- Props the lower chord of a bridge girder where the girder stands on its leg.
- Datum: the girder web's outer face and the top of the leg's seat.
- The seat reaches 114 mm out from the web. The chord's underside is 200 mm above it; the chord is 140 mm wide with 20 mm corner radii.
- Two stand on each side, 100 mm either way from the leg's middle.
- Load: up to 170 kN comes down at this leg. Take it as shared by the four, about 43 kN each, without help from the web.
- 48 a year, in a dusty shed.

Most of the load will go down the web itself, but each prop is sized to carry its quarter alone. A full rectangle, 114 × 200 mm, uses all the seat offers and meets the chord well out from the web; a triangle would leave either chord or seat without support at its outer edge.

The chord's rounded corner leaves 94 mm of real contact. At 15 mm thick the stress there is 43,000 / (94 × 15) = 30 MPa, and a plate only 13 times as high as it is thick will not buckle at that. S355 matches the parts it is welded to on three edges. It is cut from plate with square corners and no holes.

The model, in CadQuery:

```python
"""Leg gusset. Stands on the leg's seat and props the low chord."""

import cadquery as cq

HALF = 480
WEB_T = 6
WEB_BOTTOM = 1730
OUTER = HALF + WEB_T
END_CHORD_H = 180
LOW_CHORD_Z = 2020
SEAT_W = 1200
LEG_T = 15

w = SEAT_W / 2 - OUTER
h = LOW_CHORD_Z - END_CHORD_H / 2 - WEB_BOTTOM
t = LEG_T

result = cq.Workplane("XY").box(w, h, t, centered=False)
```
